A robot of 1.25 kg is thrown and may fall 6 m on to two of its wheels. This part, inside each tyre, does nearly all the softening of the landing.

- Energy: 37 J in one wheel; the axle behind it is designed for 5.1 kN.
- Tyre: a hollow between radii 34.3 and 45.5 mm, 27 mm wide, with R11.5 shoulders that narrow it to 19.5 mm at the top. Further in, its two beads stand 17 mm apart, down to radius 29.4.
- Rim: a barrel of radius 26.9, with 14.2 mm free between its side walls.
- The beads must be kept pressed outward against the rim's clamping faces.
- It must recover after a landing, work after a puncture, and weigh little.
- 2,000 a year.

The need is to absorb 37 J in a ring-shaped room less than 20 mm deep and then spring back. Expanded polypropylene does this, and a cut in the tyre does not matter to it. The beads are fused with steam in a two-plate mould that parts at the ring's middle.

The insert fills the whole room, from the barrel at 26.9 mm to the tread at 45.5, so it is 18.6 mm deep in the middle. A density of 200 g/l gives about 2 MPa at a quarter of the depth, 3 at half and 9.6 at three quarters. The estimated crush is 13 mm, a mean force of 37 J / 13 mm = 2.8 kN. But the foam beside the beads is only 45.5 - 34.3 = 11.2 mm deep, and over a fifth of that is solid plastic (200 g/l of about 900), so it bottoms before 13 mm is reached. The force then climbs steeply and may pass the axle's 5.1 kN, so the peak is to be measured in a drop test, on rings cut from block foam, before the mould is made.

Between the beads it is 17.6 mm wide in a 17 mm gap. The 0.3 mm of squeeze on each side holds them against the rim.

CAD program (CadQuery, mm):

```python
"""Foam insert. Expanded polypropylene of 200 g/l (2 MPa at 25%, 3 at 50%, 9.6 at 75%), 18.6 deep. It fills the tyre, and presses both beads against rim and rim ring."""

import math

import cadquery as cq

TYRE_D, TYRE_W = 100, 30
TRACK = 133
BUSH_L = 16.5
BUSH_Z = 55
BUSH_END = BUSH_Z + BUSH_L
SHIM_T = 0.5
END_PLAY = 0.2
CLIP_SLOT = 1.3
CLIP_EDGE = 1.7
CLIP_Z = BUSH_END + END_PLAY + SHIM_T
TUBE_END = CLIP_Z + CLIP_SLOT + CLIP_EDGE
DRIVE_PLATE_Z = TUBE_END + 0.3
WHEEL_Z = TRACK / 2
SHOULDER_R, MOUTH_R = 13, 32.8
GROOVE_R = 47
TYRE_WALL = 1.5
BEAD_GAP = 17
BEAD_SQUEEZE = 0.3
BEAD_R = 29.4
BARREL_R = 26.9
RIM_WEB = 1.9
WELL_W = 2 * (DRIVE_PLATE_Z - RIM_WEB - WHEEL_Z)

# The section of the tyre's hollow
half, low, r = TYRE_W / 2 - TYRE_WALL, MOUTH_R + TYRE_WALL, TYRE_D / 2 - TYRE_WALL
top = GROOVE_R - TYRE_WALL
round_r = SHOULDER_R - TYRE_WALL
round_x, round_z = r - round_r, half - round_r
top_z = round_z + math.sqrt(round_r**2 - (top - round_x) ** 2)

bead, well = BEAD_GAP / 2 + BEAD_SQUEEZE, WELL_W / 2

# One half of the width, mirrored to the other side
result = (
    cq.Workplane("XZ")
    .moveTo(BARREL_R, 0)
    .lineTo(BARREL_R, well)
    .lineTo(BEAD_R, well)
    .lineTo(BEAD_R, bead)
    .lineTo(low, bead)
    .lineTo(low, half - 1.5)
    .tangentArcPoint((low + 1.5, half), relative=False)
    .lineTo(round_x, half)
    .tangentArcPoint((top, top_z), relative=False)
    .lineTo(top, 0)
    .close()
    .revolve(360, (0, 0, 0), (0, 1, 0))
    .mirror("XY", union=True)
)
```
